Where a robot's cables leave its turret in a fabric sleeve, an M40x1.5 cable gland has to be held in the middle of a window in an upright iron rib. The window is 68 mm wide and 64 mm high, with four M4 threads round the same centre, 88 mm apart across and 46 mm up; the turret's deck lies 33 mm below that centre, and both sides of the rib are open, so nothing has to be sealed here. The gland has a 54 mm collar, a thread 10 mm long and a lock nut 5 mm thick, the sleeve tugs at it each time the arm swings, the hall is dusty and oily, and we need 1,000 a year.

This is a flat adapter between a large window and a round gland, so a laser-cut plate does it. S235 with powder coat stands the oily dust.

The thickness follows from the gland: its 10 mm thread must pass the plate and a 5 mm nut. At 3 mm that leaves 2 mm of thread over, and the plate is stiff enough for a tugging sleeve.

The hole is 40.5 mm. A height of 60 mm gives the 54 mm collar 3 mm of plate above and below, and clears the deck by 3 mm. The plate need not cover the window's full height, as nothing is sealed. A length of 102 mm leaves 7 mm from each screw's middle to the edge. The four screw holes are 4.5 mm.

CAD program (FreeCAD, mm):

```python
"""Gland plate."""

import FreeCAD as App
import Part
from FreeCAD import Vector

CLEAR = {2.5: 2.9, 3: 3.4, 4: 4.5, 5: 5.5, 6: 6.6, 8: 9, 10: 11, 12: 13.5, 16: 18}


def grid(w, h, centre=(0, 0)):
    return [(centre[0] + i * w / 2, centre[1] + j * h / 2) for i, j in ((1, 1), (-1, 1), (-1, -1), (1, -1))]


def pad(w, h, r, t):
    """A plate with rounded corners, from z = 0 up."""
    box = Part.makeBox(w, h, t, Vector(-w / 2, -h / 2, 0))
    corners = [e for e in box.Edges if abs(e.CenterOfMass.z - t / 2) < 1e-6]
    return box.makeFillet(r, corners)


GLAND_SCREWS = grid(88, 46)


def holes(d, points, t):
    return [Part.makeCylinder(d / 2, t + 2, Vector(x, y, -1)) for x, y in points]


GLAND_D = 40
GLAND_HOLE = GLAND_D + 0.5
GLAND_T = 3

plate = pad(102, 60, 5, GLAND_T)
windows = holes(CLEAR[4], GLAND_SCREWS, GLAND_T) + holes(GLAND_HOLE, [(0, 0)], GLAND_T)

result = plate.cut(windows)
Part.show(result)
```
